The body of an enclosed linear axis, 1,010 mm long, at most 165 wide; x from the middle, z from the underside, y from the drive end.

- Two rails, 15 wide, stand at x ±45, z 16, each with 17 M4 screws from y 25, 60 apart. The right rail's inner flank is the datum.
- The nut housing runs between them, 58 wide, down to z 10.5. The carriage reaches x ±62.6 above z 37.
- At y 0 a 58 mm ring about z 32.5 projects 8 mm inward.
- End plates: M5 at (±68.5, 31) and (±51, 8.5), 5 mm dowels at (±39, 8.5).
- Covers hook onto the wall tops at z 51.5.
- 5 mm slot switches go in the floor and both flanks. Their board needs M3 at x ±33.5, y 976.
- Bed: M4 slot nuts, 10 x 6, or toe clamps.

It carries 8,800 N down and 2,600 N lengthwise, among splashes. 1,000 yearly.

Every slot runs the full length, so I extrude the section in 6063-T6 and anodise it. At 1,000 a year the die pays.

An extrusion is not straight enough for rails. I leave the beds at z 18 and mill seats to z 16. The right seat's inner edge is the datum shoulder, and the left seat is 16 wide, so that rail can be aligned. Seats and rail threads are cut in one holding, the ends in another.

The trough is 61 wide with its floor at z 9.5, which clears the nut housing by 1.5 at each side and 1 below. A pocket down to z 3 makes room for the ring at the drive end.

The walls are 11.5 thick, enough for a switch slot 5.3 deep and the M5 end threads. A dovetail groove in each top takes a cover's tongue, and six M3 set screws a side wedge it down. Two T-slots underneath, 120 apart, and toe grooves 6.5 deep hold the axis to its bed.

CAD program (CadQuery, mm):

```python
"""Base profile."""

import math
import cadquery as cq

WIDTH = 150
HALF = WIDTH / 2
LENGTH = 1010  # base profile
LANE_X = 45  # rails
PIN_FIT = 0.02  # dowel holes are reamed this much under the pin where it is pressed in, and over it where it slips
SIDES = (1, -1)
TAP_DRILL = {3: 2.5, 4: 3.3, 5: 4.2, 6: 5, 8: 6.8, 16: 14.5}
FLOOR_Z, BED_Z, WALL_Z = 9.5, 18, 51.5
TROUGH_X, WALL_X = 30.5, 63.5
TOE_X, TOE_Z, TOE_GROOVE_Z = 68.5, 3.5, 13.5
NUT_SLOT = (6.2, 1.8, 12, 6)  # mouth, lip, width, depth: slot 6 of 20 mm framing profiles, for its M4 drop-in hammer nuts 10 x 6
FOOT_SLOT_X, FLANK_SLOT_Z = 60, 40.5
SWITCH_SLOT = (5, 1.8, 7, 5.3)  # T-slot for cylinder switches, in the floor and in each flank
SWITCH_SLOT_X = (16, 26)
DOVETAIL_X, DOVETAIL_Z, DOVETAIL_ANGLE = (67.5, 70), 46.5, 15  # mouth, floor and inner flank of the groove for an outer cover's tongue
COVER_SET_Z, COVER_SET_PITCH, COVER_SET_COUNT = 48.5, 190, 6  # set screws in each flank wedge the tongue down
RELIEF_W, RELIEF_L, RELIEF_Z = 44, 10, 3  # room in the floor for the clamp ring
SEAT_Z, SEAT_W = 16, 16  # milled rail seats
END_SCREWS = [(s * x, z) for s in SIDES for x, z in ((68.5, 31), (51, 8.5))]
END_THREAD = (13, 16)  # depth tapped, depth drilled
END_DOWELS = [(s * 39, 8.5) for s in SIDES]
END_DOWEL_D = 5
END_DOWEL_DEPTH = 7.5  # in the profile
RAIL_W = 15
RAIL_PITCH = 60
RAIL_HOLES = 17
RAIL_THREAD = (10.5, 13)
RAIL_SCREWS = [(s * LANE_X, LENGTH / 2 + (k - (RAIL_HOLES - 1) / 2) * RAIL_PITCH) for s in SIDES for k in range(RAIL_HOLES)]
SEAT_X = (LANE_X + (SEAT_W - RAIL_W) / 2, -LANE_X)  # the inner flank of the right seat is the rails' datum
BOARD_Y = 976
BOARD_SCREWS = [(s * 33.5, 0) for s in SIDES]
BOARD_THREAD = (6, 8)


def outline(corners):
    """A sketch through corners (x, y, radius)."""
    face = cq.Face.makeFromWires(cq.Wire.makePolygon([(x, y, 0) for x, y, _ in corners], close=True))
    for radius in sorted({c[2] for c in corners}):
        places = [c[:2] for c in corners if c[2] == radius]
        face = face.fillet2D(radius, [v for v in face.Vertices() if any(math.dist((v.X, v.Y), p) < 1e-6 for p in places)])
    return cq.Sketch().face(face)


def symmetric(right):
    """The outline that has these corners on the right and their mirror images on the left."""
    return outline(right + [(-c[0], *c[1:]) for c in reversed(right)])


def t_slot(sizes, mouth, run, inward):
    """Corners of a T-slot whose mouth lies on an edge that is followed in the direction run."""
    opening, lip, width, depth = sizes
    half = [(opening / 2, 0), (opening / 2, lip), (width / 2, lip), (width / 2, depth)]
    steps = [(-a, b) for a, b in half] + half[::-1]
    return [(mouth[0] + a * run[0] + b * inward[0], mouth[1] + a * run[1] + b * inward[1], 0.4) for a, b in steps]


def dovetail_x(z):
    """The slanted flank that an outer cover's tongue is wedged under."""
    return DOVETAIL_X[0] - (WALL_Z - z) * math.tan(math.radians(DOVETAIL_ANGLE))


def base_section():
    """The extruded trough: toe-clamp grooves, nut slots, switch slots and a dovetail groove for each outer cover."""
    inner, outer = DOVETAIL_X
    return symmetric([
        *t_slot(NUT_SLOT, (FOOT_SLOT_X, 0), (1, 0), (0, 1)),
        (HALF, 0, 1), (HALF, TOE_Z, 1), (TOE_X, TOE_Z, 1), (TOE_X, TOE_GROOVE_Z, 1), (HALF, TOE_GROOVE_Z, 1),
        *t_slot(SWITCH_SLOT, (HALF, FLANK_SLOT_Z), (0, 1), (-1, 0)),
        (HALF, WALL_Z, 0.4), (outer, WALL_Z, 0.4), (outer, DOVETAIL_Z, 0.4), (dovetail_x(DOVETAIL_Z), DOVETAIL_Z, 0.4), (inner, WALL_Z, 0.6), (WALL_X, WALL_Z, 0.4),
        (WALL_X, BED_Z, 1), (TROUGH_X, BED_Z, 1), (TROUGH_X, FLOOR_Z, 1),
        *[c for x in reversed(SWITCH_SLOT_X) for c in t_slot(SWITCH_SLOT, (x, FLOOR_Z), (-1, 0), (0, -1))],
    ])


def ring_relief():
    """The pocket in the floor at the drive end."""
    return (
        cq.Workplane("XY", origin=(0, 0, RELIEF_Z))
        .rect(RELIEF_W, 2 * RELIEF_L)
        .extrude(FLOOR_Z - RELIEF_Z)
        .edges("|Z")
        .fillet(6.5)
    )


ends = ((0, -1), (LENGTH, 1))
seats = (
    cq.Workplane("XY", origin=(0, LENGTH / 2, SEAT_Z))
    .pushPoints([(x, 0) for x in SEAT_X])
    .rect(SEAT_W, LENGTH)
    .extrude(BED_Z - SEAT_Z)
)
part = (
    cq.Workplane("XZ")
    .placeSketch(base_section())
    .extrude(-LENGTH)
    .cut(seats)
    .cut(ring_relief())
    .copyWorkplane(cq.Workplane("XY", origin=(0, 0, SEAT_Z)))
    .pushPoints(RAIL_SCREWS)
    .cboreHole(TAP_DRILL[4], 4, *RAIL_THREAD)
    .copyWorkplane(cq.Workplane("XY", origin=(0, BOARD_Y, BED_Z)))
    .pushPoints(BOARD_SCREWS)
    .cboreHole(TAP_DRILL[3], 3, *BOARD_THREAD)
)
for y, out in ends:
    end = cq.Workplane(cq.Plane(origin=(0, y, 0), xDir=(-out, 0, 0), normal=(0, out, 0)))
    dowel_d = END_DOWEL_D + PIN_FIT
    part = (
        part.copyWorkplane(end)
        .pushPoints(END_SCREWS)
        .cboreHole(TAP_DRILL[5], 5, *END_THREAD)
        .copyWorkplane(end)
        .pushPoints(END_DOWELS)
        .cskHole(dowel_d, dowel_d + 2 * 0.3, 90, END_DOWEL_DEPTH)
    )
for s in SIDES:
    flank = cq.Workplane(cq.Plane(origin=(s * HALF, LENGTH / 2, COVER_SET_Z), xDir=(0, s, 0), normal=(s, 0, 0)))
    part = (
        part.copyWorkplane(flank)
        .rarray(COVER_SET_PITCH, 1, COVER_SET_COUNT, 1)
        .hole(3, HALF - DOVETAIL_X[1])
    )

result = part
```
